A child squeezes this half of a spring clip to open it. Measured from the pivot axis, the other half is a channel 5.0 mm wide at its ears, narrowing from 1.3 mm forward to 3.2 mm at 5 mm and 2.5 mm at 8 mm. Its teeth, 0.5 mm high at 1.6 mm pitch, have tips 11.9 to 16.7 mm forward, on a line through the pivot. Its walls end 1.5 mm below that line at 11 mm back, and should stop the swing at 19°. The pivot pin is 1.9 mm thick with a 1.3 mm tail at one end, and this jaw must hold that tail fast. A spring leg needs a floor 2.5 mm above the axis, sloping 5.5° from the tooth line, and pushes there with up to 14 N. The thumb presses 9 mm back, with 50 N at worst. The clip is used outdoors, and 100,000 are made a year.

The jaw straddles its partner at the hinge and meets it edge to edge at the teeth. It is 5.9 mm wide over the ears, with 0.05 mm of play on each side. Between 8 and 9.2 mm forward it steps in to 2.5 mm, so that tooth faces tooth.

It is pressed from 0.4 mm DC01 steel in a progressive die and nickel plated against rust. Bends are rounded, and the thickness is the same throughout.

One ear has a 2 mm hole for the pin. The other has a 1.4 mm hole, so the pin's tail can be flared on it and turn with the jaw.

The thumb pad is a 5.9 mm disc with a shallow dish, 0.25 mm deep, that keeps the thumb centred. Its rim stands 2.15 mm above the tooth line when shut. Together with the partner's 1.5 mm, at 11 mm back, that closes after 19°. Excess thumb force then goes into the partner's walls.

The model, in CadQuery:

```python
"""Lever jaw, upside down: x runs from the pivot to the nose, z from the jaw's back to the teeth, and the pivot axis is at z = PIVOT_H."""

import math

import cadquery as cq

NOSE, WEDGE = 18, 5.5  # WEDGE: the angle from each jaw's back to the line of the bite
NOSE_HALF, POINT_L, POINT_R, BLEND_R = 1.1, 1.3, 0.75, 1.2
STEP_X, STEP_L, STEP_HALF = 8, 1.2, 1.25  # where the lever jaw widens to straddle the fixed jaw
THROAT_X, THROAT_DEPTH = (6.8, 8.4, 11.5), 0.45
TEETH, TOOTH_PITCH, TOOTH_H = 4, 1.6, 0.5
TOOTH_PLAY = 0.08  # room for the cut edges' scatter; the spring takes up what is left
SHEET, BEND_R = 0.4, 0.3
PIVOT_H, PIVOT_HOLE, STAKE_HOLE = 2.9, 2, 1.4  # STAKE_HOLE: in the one outer ear that the rivet is set on
LEVER_HOLES = (PIVOT_HOLE, STAKE_HOLE)
EAR_R, EAR_ARC, EAR_FOOT = 2.1, (125, 65), -4.5
INNER_HALF, EAR_PLAY = 2.5, 0.05  # the fixed jaw's ears stand inside the lever jaw's, and keep the teeth in line within 0.2
STRADDLE = EAR_PLAY + SHEET
OUTER_HALF = INNER_HALF + STRADDLE
TAPER, SWING = [(1.3, INNER_HALF), (5, 1.6)], 0.35  # (x, half width) ahead of the coil; the lever jaw narrows SWING later
THUMB_X, THUMB_D, THUMB_RIM, DISH_R, DISH_DEPTH = -9, 2 * OUTER_HALF, 1.8, 5, 0.25
WALL_H = 2.8


def bite(x, rise=0):
    """A point of a jaw's side, along the line of the bite and above it."""
    angle = math.radians(WEDGE)
    y = rise - TOOTH_PLAY / 2
    return (
        x * math.cos(angle) + y * math.sin(angle),
        PIVOT_H - x * math.sin(angle) + y * math.cos(angle),
    )


def jaw_side(tail_edge, first_tooth):
    """A jaw from the side: tail, ear, throat and teeth, which begin with a tip (1) or a gap (-1)."""
    ear = [
        (EAR_R * math.cos(math.radians(angle)), PIVOT_H + EAR_R * math.sin(math.radians(angle)))
        for angle in EAR_ARC
    ]
    throat = [bite(x, rise) for x, rise in zip(THROAT_X, (0, -THROAT_DEPTH, 0))]
    teeth = [
        bite(THROAT_X[-1] + (i + 0.5) * TOOTH_PITCH / 2, first_tooth * (-1) ** i * TOOTH_H / 2)
        for i in range(2 * TEETH + 1)
    ]
    return (
        cq.Workplane("XZ")
        .polyline([(tail_edge[0][0], 0), *tail_edge, ear[0]])
        .threePointArc((0, PIVOT_H + EAR_R), ear[1])
        .polyline([*throat, *teeth, (teeth[-1][0], 0)], includeCurrent=True)
        .close()
    )


def lever_plan():
    """The lever jaw from its back: the round thumb rest, the tapering sides, then the pointed nose."""
    taper = [(x + SWING, half + STRADDLE) for x, half in TAPER]
    step = [(STEP_X, STEP_HALF + STRADDLE), (STEP_X + STEP_L, STEP_HALF)]
    edge = [(THUMB_X, OUTER_HALF), *taper, *step, (NOSE - POINT_L, NOSE_HALF)]
    outline = (
        cq.Workplane("XY")
        .polyline([*[(x, -y) for x, y in edge], (NOSE + POINT_R, 0), *reversed(edge)])
        .threePointArc((THUMB_X - THUMB_D / 2, 0), (THUMB_X, -OUTER_HALF))
        .close()
    )
    plan = cq.Face.makeFromWires(outline.val())
    plan = plan.fillet2D(BLEND_R, [v for v in plan.Vertices() if 0 < v.X < NOSE])
    plan = plan.fillet2D(POINT_R, [max(plan.Vertices(), key=lambda v: v.X)])
    return plan.outerWire()


def trough(plan, inset):
    """The solid within a jaw's outer face (inset 0) or inner face (inset SHEET)."""
    outline = cq.Workplane("XY").add(plan).toPending()
    if inset:
        outline = outline.offset2D(-inset)
    return (
        outline.extrude(2 * PIVOT_H)
        .faces("<Z")
        .edges()
        .fillet(BEND_R + SHEET - inset)
        .translate((0, 0, inset))
    )


def lever_form(inset):
    # the thumb's dish
    dish = cq.Workplane("XZ", origin=(THUMB_X, 0, DISH_DEPTH - DISH_R)).sphere(DISH_R + inset)
    return trough(lever_plan(), inset).cut(dish)


side = jaw_side(
    [(THUMB_X - THUMB_D, THUMB_RIM), (THUMB_X + THUMB_D / 2, THUMB_RIM), (EAR_FOOT, WALL_H)], -1
).extrude(THUMB_D, both=True)

result = lever_form(0).cut(lever_form(SHEET)).intersect(side)
for d, reach in zip(LEVER_HOLES, (THUMB_D, -THUMB_D)):
    result = result.cut(cq.Workplane("XZ", origin=(0, 0, PIVOT_H)).circle(d / 2).extrude(reach))
```
